A battery holder has to hang on the back of an upright circuit board, and this piece joins the two. Heights are from the robot's wheel axis, depths from the board's rear face.

The holder is 45.4 deep, 29.6 wide and 58 long. Its centre is at height 98.5, depth 32, and it leans back 10 degrees from the board. Foam tape 3 mm thick goes on its front face. Its foot has two screw pilots of 1.7 mm on the centre line, 7.25 mm before and behind the middle. Rivet heads, 4 mm wide and 0.4 high, sit 7.6 mm to either side of that line. A fuse strap crosses the foot from 12 to 17 mm behind the middle.

The board has 2.6 mm holes at height 113, 6 mm either side of centre, and at 66.5 on centre.

Loaded, the holder weighs 153 g. A fall puts 30 N on its upper rear edge, towards the board. 20 a year.

The 10 degree lean sets the shape: a wedge 22 mm wide, 1.7 mm thick beside the holder's foot and 9.5 mm at its top, at height 119. The fall's 30 N arrives near that top end and goes through foam and wedge into the board, which the wedge also stiffens.

Tape alone should not carry the weight for years, so a 4 mm shelf reaches under the holder, with two holes for tapping screws into its foot. If all 30 N came down at the holder's middle, 13 mm from the root, the shelf would see 390 N mm, about 10 MPa.

The holder stands on a rail 10 mm wide between the rivet heads. Beside the rail the shelf is 0.8 mm lower, to clear them. It stops 11 mm behind the holder's middle, 1 mm short of the fuse strap.

Three 1.7 mm pilots take screws through the board. The sloped, stepped shape is printed in PA12 without tooling.

The model, in OpenSCAD:

```openscad
// Holder wedge. x to the left, y up from the wheel axis; z = 0 lies on the board's rear face. BOARD_X and HOLDER_AT run ahead of the wheel axis and up from it. The holder stands on the shelf, and is taped to the sloping face.

$fn = 96;
eps = 0.01;

BOARD_X = 16;  // rear face
TAPPING_HOLE = 2.6;  // for screws of 2.2

function polar(length, angle, start = [0, 0]) = start + length * [cos(angle), sin(angle)];

HOLDER_AT = [-16, 98.5];
HOLDER_TILT = 10;
HOLDER_W = 45.4;
HOLDER_T = 29.6;
HOLDER_L = 58;
CELL_PITCH = 14.5;
PAD_T = 3;
WEDGE_W = 22;
WEDGE_FOOT = 62;
WEDGE_FOOT_T = 7;
WEDGE_TOP = 119;
WEDGE_R = 2;
SHELF_T = 4;  // under the holder
SHELF_END = -11;  // from the holder's middle
SHELF_ROOT = 13;
SHELF_RAIL_W = 10;  // the holder stands on a rail between its rivets
SHELF_RELIEF = 0.8;
SHELF_SCREWS = [for (way = [-1, 1]) [way * CELL_PITCH / 2, 0]];
WEDGE_SCREWS = [[-6, 113], [6, 113], [0, 66.5]];
WEDGE_PILOT = [1.7, 5.4];  // diameter and depth

// A place measured along the holder's sides, as up the board and off its rear face.
function by_holder(ahead, up) =
    let (p = polar(up, HOLDER_TILT + 90, polar(ahead, HOLDER_TILT, HOLDER_AT)))
    [p[1], p[0] - BOARD_X];

// The arc that rounds the corner at p, between its neighbours a and b.
function rounded(a, p, b, r, steps = 24) =
    let (
        u = (a - p) / norm(a - p),
        v = (b - p) / norm(b - p),
        half = acos(u * v) / 2,
        centre = p + (u + v) / norm(u + v) * r / sin(half),
        from = p + u * r / tan(half) - centre,
        start = atan2(from[1], from[0]),
        sweep = sign(u[1] * v[0] - u[0] * v[1]) * (180 - 2 * half)
    )
    [for (i = [0 : steps]) polar(r, start + sweep * i / steps, centre)];

back = HOLDER_W / 2 + PAD_T;
foot = -HOLDER_L / 2;
corner = by_holder(back, foot);
top = [WEDGE_TOP, corner[1] - (WEDGE_TOP - corner[0]) * tan(HOLDER_TILT)];
heel = [WEDGE_FOOT, -WEDGE_FOOT_T];
shelf_root = by_holder(SHELF_ROOT, foot - SHELF_T);
shelf_end = by_holder(SHELF_END, foot - SHELF_T);
shelf_lip = by_holder(SHELF_END, foot);

module side() {
    polygon(concat(
        [[WEDGE_FOOT, 0]],
        rounded([WEDGE_FOOT, 0], heel, shelf_root, WEDGE_R),
        rounded(heel, shelf_root, shelf_end, WEDGE_R),
        rounded(shelf_root, shelf_end, shelf_lip, WEDGE_R),
        [shelf_lip, corner],
        rounded(corner, top, [WEDGE_TOP, 0], WEDGE_R),
        [[WEDGE_TOP, 0]]
    ));
}

// x runs ahead along the shelf, z up out of it
module on_shelf() {
    translate(concat([0], by_holder(0, foot)))
        rotate([-90 - HOLDER_TILT, 0, 0])
            rotate([0, 0, -90])
                children();
}

difference() {
    rotate([90, 0, 90])
        linear_extrude(WEDGE_W, center = true)
            side();

    on_shelf() {
        // room for the holder's rivets
        translate([0, 0, -SHELF_RELIEF])
            linear_extrude(SHELF_RELIEF + eps)
                difference() {
                    square([HOLDER_W, HOLDER_T], center = true);
                    square([HOLDER_W + 2 * eps, SHELF_RAIL_W], center = true);
                }

        for (at = SHELF_SCREWS)
            translate([at[0], at[1], -SHELF_T - 1])
                cylinder(d = TAPPING_HOLE, h = SHELF_T + 1 + eps);
    }

    for (at = WEDGE_SCREWS)
        translate([at[0], at[1], -WEDGE_PILOT[1]])
            cylinder(d = WEDGE_PILOT[0], h = WEDGE_PILOT[1] + eps);
}
```
